A low frame stands round the hatch on a robot's flat aluminium roof, to keep branches and leaning objects off the hatch and its lock. This part is one of its two sides, 390 mm long outside, and meets the end pieces at square corners. Measured from the roof, the lock's knob is 27 mm high, and the hatch lies on a seal 2.9 mm high. The hatch's edge is 19 mm inside the frame's outer face. Rain that falls inside the frame has to run out before it reaches the top of the seal. It takes knocks but no steady load. Twenty are needed a year.

Flat bar does this with two saw cuts. I choose 30 × 3 mm: its top stands 3 mm above the lock's knob, and its thickness leaves 16 mm of free channel beside the hatch.

The bar is 6061, which can be welded to the aluminium roof and anodised together with it. Both ends are mitred, so the corners show one fine seam and no end grain, and the weld joins equal thicknesses.

A welded frame would hold rain like a tray. Two notches in the lower edge let it out, each 30 mm long and 5 mm high, and starting 12 mm from the bar's end. The frame is 574 mm wide and catches rain on 0.22 m², which at 100 mm/h is 6 ml/s. The four notches of the two sides are its only drains. Drilled 5 mm holes, with their lower edge 1.5 mm above the roof, would be too small: four of them pass about 1 ml/s with the water at the top of the seal, and it would rise to about 5 mm. Open down to the roof, each notch passes its 1.5 ml/s at a depth of about 1 mm, well below the 2.9 mm seal. The weld along the roof stops at the notches, so that no bead dams them. Their upper corners have the 3 mm radius of a 6 mm cutter. The notches are symmetrical, so one piece serves for left and right.

The model, in build123d:

```python
"""Frame side bar."""

from build123d import *

FRAME_X = (35, 425)
FRAME_H = 30
FRAME_T = 3
DRAIN_L, DRAIN_H, DRAIN_R = 30, 5, 3  # notches, open down to the roof; the radius is a 6 mm cutter's
CUT = Mode.SUBTRACT


def xy(z=0):
    return Plane.XY.offset(z)


def xz(y=0):
    """The plane at y, with x and z as its coordinates. It looks toward -y."""
    return Plane.XZ.offset(-y)


def both(half):
    return -half, half


def polygon(points):
    """The face of a polygon whose corners are (u, v) or (u, v, radius)."""
    area = sum(a[0] * b[1] - a[1] * b[0] for a, b in zip(points, [*points[1:], points[0]]))
    face = Face(Wire.make_polygon([Vector(p[0], p[1]) for p in points[::1 if area > 0 else -1]]))
    for p in points:
        if len(p) > 2 and p[2]:
            face = face.fillet_2d(p[2], [face.vertices().sort_by_distance((p[0], p[1], 0))[0]])
    return face


def prism(plane, points, amount, mode=Mode.ADD, each_way=False):
    with BuildSketch(plane) as sketch:
        add(polygon(points))
    extrude(sketch.sketch, amount, dir=plane.z_dir, both=each_way, mode=mode)


def span(pair):
    return pair[1] - pair[0]


def frame_bar(length):
    """Flat bar along x, mitred, with its outer face on y = 0."""
    prism(xy(), [(-length / 2, 0), (length / 2, 0), (length / 2 - FRAME_T, FRAME_T), (FRAME_T - length / 2, FRAME_T)], FRAME_H)


def frame_drains():
    """The middles of the notches, which start 12 from the bar's ends."""
    return both(span(FRAME_X) / 2 - 12 - DRAIN_L / 2)


with BuildPart() as part:
    frame_bar(span(FRAME_X))
    for x in frame_drains():
        a, b = x - DRAIN_L / 2, x + DRAIN_L / 2
        prism(xz(), [(a, -1), (b, -1), (b, DRAIN_H, DRAIN_R), (a, DRAIN_H, DRAIN_R)], 2 * FRAME_T, CUT, True)

result = part.part
```
